A nylon track sprocket, 18 mm thick, is held between a steel hub flange and a steel backing ring by six M8 screws on a 72 mm circle. Each screw is tightened to 16 kN. Nylon creeps under such a load and the joint would go slack, so the clamp force has to bypass it.

Design the piece that sits round each screw. The sprocket has a 13.9 mm through hole at each position, with both faces flush to the ring and the flange. The ring's screw holes are 9 mm. The piece must stay in the sprocket while it is handled, and must pass the drive from steel to nylon: 140 N m at peak, in both directions. Wet soil gets in. We need 480 a year, twelve to a machine.

Each piece is a small steel column. It is turned from C45 bar, 18 mm long like the sprocket, so ring, sleeves and flange meet steel on steel.

The outside is 14 mm, 0.1 mm over the hole, which makes a press fit that keeps it in place. A 0.3 mm chamfer at each end starts it in the nylon. The 8.5 mm bore clears the M8 screw and leaves as much end face as possible.

That face, inside the chamfer, is 84 mm². The ring's 9 mm hole leaves 77 mm² of it in contact, so 16 kN presses it there with 207 MPa. Mild steel at 235 MPa would leave little in hand; C45 leaves more.

Friction in the clamped joint holds 6 × 16 kN × 0.15 × 36 mm = 520 N m, so the screws are not sheared. The nylon sees 140 N m / 36 mm / 6 = 648 N on 14 × 18 mm, or 2.6 MPa. Zinc plating resists the damp.

The part in OpenSCAD (millimetres):

```openscad
// Sprocket sleeve. The screws clamp ring, sleeves and hub, steel on steel, with 16 kN each: that holds 520 N m, against 140 at peak. The nylon bears on the sleeves with 2.6 MPa.

$fn = 96;

SPROCKET_W = 18;
SPROCKET_SLEEVE = [14, 8.5];  // outer and inner diameter
CHAMFER = 0.3;

// A half profile and its mirror image about z = 0, in order of rising z.
function mirrored(points) = concat(
    [for (i = [len(points) - 1 : -1 : 0]) [points[i][0], -points[i][1]]],
    points
);

SPROCKET_SLEEVE_OUTSIDE = mirrored([
    [SPROCKET_SLEEVE[0] / 2, SPROCKET_W / 2 - CHAMFER],
    [SPROCKET_SLEEVE[0] / 2 - CHAMFER, SPROCKET_W / 2]
]);

rotate_extrude()
    polygon(concat(SPROCKET_SLEEVE_OUTSIDE, [
        [SPROCKET_SLEEVE[1] / 2, SPROCKET_W / 2],
        [SPROCKET_SLEEVE[1] / 2, -SPROCKET_W / 2]
    ]));
```
